In a servo's third reduction a steel pinion of 10 teeth, module 0.3 and profile shift 0.4 drives this wheel from an axis 8.07 mm away, 4.3 times slower, and the wheel passes 0.45 N m at stall to a second pinion on its own axis, which ends in ten module 0.4 stub teeth, shift 0.4, turned down to 4.0 mm. Space is tight: from the wheel's underside, the case roof is 0.2 mm below and another wheel 1.9 mm above, and the output shaft's hub, 6.8 mm in diameter, stands 10.36 mm from the axis. It runs in grease in a closed case; 10,000 a year.

The load is high for such fine teeth: 0.45 N m / 6.06 mm base radius = 74 N on the flank, and about 1,800 MPa of contact pressure by estimate. So the wheel is 16MnCr5, case-hardened to 60 HRC and nickel plated.

Centre distance and module give 43 teeth and 13.5 mm across the tips. That passes the output hub with about 0.2 mm.

Every bit of face width lowers the pressure, so the disc takes 1.7 of the 1.9 mm available and keeps 0.2 mm to the wheel above.

The hole is broached to the shape of the stub teeth, with a tip circle of 3.98 mm, so that the stubs bite in by 0.02 mm on the diameter. Wheels are carburised clamped in a stack. This keeps them flat but shields only their faces: the gas would run through the holes and harden them too. So the holes are filled with stop-off paste first; they stay at the core's hardness, well below that of the teeth, and can take the press.

The part in build123d (millimetres):

```python
"""Third wheel."""

import math
from collections import namedtuple
from build123d import *

Stage = namedtuple("Stage", "module pinion wheel")
STAGE_3 = Stage(0.3, 10, 43)
STAGE_4 = Stage(0.4, 10, 41)
PINION_SHIFT = 0.4
PRESSURE_ANGLE, BACKLASH, DEDENDUM = 20, 0.01, 1.25
THIRD_FACE = 1.7
STUB_TIGHT = 0.02


def polar(radius, degrees, centre=(0, 0)):
    return (centre[0] + radius * math.cos(math.radians(degrees)), centre[1] + radius * math.sin(math.radians(degrees)))


def wheel_d(stage):
    return stage.module * (stage.wheel + 2)


def stub_d(stage):
    """A pinion's teeth are turned down to its pitch circle where they enter the wheel."""
    return stage.module * stage.pinion


def toothed(module, teeth, tip_d, shift=0, angle=PRESSURE_ANGLE):
    """Section of an involute gear with a tooth on +x."""
    pressure = math.radians(angle)
    pitch, tip = module * teeth / 2, tip_d / 2
    base, root = pitch * math.cos(pressure), pitch + module * (shift - DEDENDUM)
    thickness = module * (math.pi / 2 + 2 * shift * math.tan(pressure)) - BACKLASH

    def half(radius):
        roll = math.acos(min(base / radius, 1))
        return math.degrees(thickness / (2 * pitch) + math.tan(pressure) - pressure - math.tan(roll) + roll)

    foot, step = max(base, root), 360 / teeth
    radii = (foot, (foot + tip) / 2, tip)
    with BuildSketch(mode=Mode.PRIVATE) as section:
        with BuildLine():
            for k in range(teeth):
                middle = k * step
                for side in (-1, 1):
                    ThreePointArc(*[polar(r, middle + side * half(r)) for r in radii])
                    if root < foot:
                        Line(polar(root, middle + side * half(foot)), polar(foot, middle + side * half(foot)))
                ThreePointArc(*[polar(tip, middle + side * half(tip)) for side in (-1, 0, 1)])
                ThreePointArc(*[polar(root, middle + turn) for turn in (half(foot), step / 2, step - half(foot))])
        make_face()
    return section.sketch


def wheel_section(stage):
    return toothed(stage.module, stage.wheel, wheel_d(stage))


def stub_section(stage):
    """The toothed hole of a wheel: the stubs of its pinion bite in at their tips."""
    return toothed(stage.module, stage.pinion, stub_d(stage) - STUB_TIGHT, PINION_SHIFT)


stage = STAGE_3
face = THIRD_FACE
next_stage = STAGE_4

with BuildPart() as gear:
    extrude(wheel_section(stage), face)
    extrude(stub_section(next_stage), face, mode=Mode.SUBTRACT)

result = gear.part
```
